- Foot of a welded sheet cover over a servo motor; it presses a foam seal onto a cast bracket.
- Datum: the motor's axis, x sideways, y up.
- Bracket face: x from −80 (crowned to −88 at mid-height) to 86, y from −88 to 175, its top outer corner cut off from (−80, 154) to (−66, 175) and its lower corners rounded to 26 mm. The bracket is hollow, so this face is only a rim, 7 to 8 mm wide at the sides and the bottom, 21 mm at the top and broader round the screws. M5 threads at x ±70, y −70 and 154.
- The cover's shell, 2.28 mm thick, is welded on. Outside it runs from x −70 (crowned to −78) to 70 and y −70 to 154, with 17 mm facets at the corners.
- The foam is 2.4 mm thick, held to 1.6 mm by an 8 mm round spacer at each screw.
- The cover must be joined to the bracket's earth.
- Dusty hall; the cover comes off for motor changes. 450 a year.

The flange has to stay flat through welding and press foam between screws that are 224 mm apart. I cut it from 3.42 mm 5052 sheet, half as thick again as the shell and so more than three times as stiff in bending.

The opening follows the shell's inside, so the shell stands on the flange with its full wall and nothing steps inward toward the motor. Outside the shell a land of 8 to 10 mm on the crowned side and 13 to 17 mm on the other three covers the foam. The bracket's rim backs only part of it: the seal is about 4 mm wide on the flat side and at the bottom, 5 mm on the crowned side and 17 mm at the top. The four sides stay 2 to 4 mm inside the bracket's face and the lower corners 1 to 2 mm, so a small shift in welding doesn't make them overhang. Only at the bracket's cut corner is the outline flush.

The screws stand in the corners that the shell's facets leave free. Their holes are 5.8 mm, wide for M5, because the cover moves when it is welded.

It is laser cut and tumbled, then painted with the finished cover. The screw seats stay bare for the earth.

CAD program (build123d, mm):

```python
"""Cover flange."""

from build123d import *

WIDE = {4: 4.8, 5: 5.8}         # ISO 273 coarse, in cut and welded sheet
COVER_HALF, COVER_TOP, COVER_BOTTOM, COVER_FACET = 70, 154, -70, 17
COVER_PEAK, COVER_CROWN_R, FLANGE_CROWN = 15, 560, 8    # the outer side: a shallow peak, rolled round
COVER_T, COVER_BEND_R, FLANGE_T = 2.28, 3, 3.42
COVER_SCREWS = [(x, y) for x in (-COVER_HALF, COVER_HALF) for y in (COVER_BOTTOM, COVER_TOP)]
FLANGE_IN, FLANGE_OUT, FLANGE_TOP, FLANGE_BOTTOM, FLANGE_CORNER = 83, -78, 171, -85, 20


def outline(points, radii=0):
    """A polygon, with one corner radius or one for each corner."""
    with BuildSketch() as shape:
        with BuildLine():
            Polyline(*points, close=True)
        make_face()
        for point, r in zip(points, radii if isinstance(radii, (list, tuple)) else [radii] * len(points)):
            if r:
                fillet(shape.vertices().sort_by_distance((*point, 0))[0], r)
    return shape.sketch


def crowned_outline(inner, outer, crown, bottom, top, corner, knee=None):
    """Flat on the inner side and crowned on the outer. The top corners are round too, or square with a facet down to the knee."""
    low, high = bottom + corner, knee[1] if knee else top - corner
    with BuildSketch() as shape:
        with BuildLine():
            ThreePointArc((outer, high), (crown, (low + high) / 2), (outer, low))
            RadiusArc((outer, low), (outer + corner, bottom), -corner)
            Line((outer + corner, bottom), (inner - corner, bottom))
            RadiusArc((inner - corner, bottom), (inner, low), -corner)
            if knee:
                Polyline((inner, low), (inner, top), (knee[0], top), (outer, high))
            else:
                Line((inner, low), (inner, high))
                RadiusArc((inner, high), (inner - corner, top), -corner)
                Line((inner - corner, top), (outer + corner, top))
                RadiusArc((outer + corner, top), (outer, high), -corner)
        make_face()
    return shape.sketch


def cover_outline(inset=0):
    """The cover's section, inset from its outer skin: eight sides, the outer one crowned."""
    x, low, high, c = COVER_HALF, COVER_BOTTOM, COVER_TOP, COVER_FACET
    corners = [(-x, low + c), (c - x, low), (x - c, low), (x, low + c), (x, high - c), (x - c, high), (c - x, high), (-x, high - c), (-x - COVER_PEAK, (low + high) / 2)]
    with BuildSketch() as shape:
        add(outline(corners, [COVER_BEND_R + COVER_T] * 8 + [COVER_CROWN_R]))
        if inset:
            offset(amount=-inset)
    return shape.sketch


def flange_outline():
    with BuildSketch() as shape:
        add(crowned_outline(FLANGE_IN, FLANGE_OUT, FLANGE_OUT - FLANGE_CROWN, FLANGE_BOTTOM, FLANGE_TOP, FLANGE_CORNER))
        add(cover_outline(COVER_T), mode=Mode.SUBTRACT)
        with Locations(*COVER_SCREWS):
            Circle(WIDE[5] / 2, mode=Mode.SUBTRACT)
    return shape.sketch


with BuildPart() as flange:
    extrude(flange_outline(), amount=FLANGE_T)

result = flange.part
```
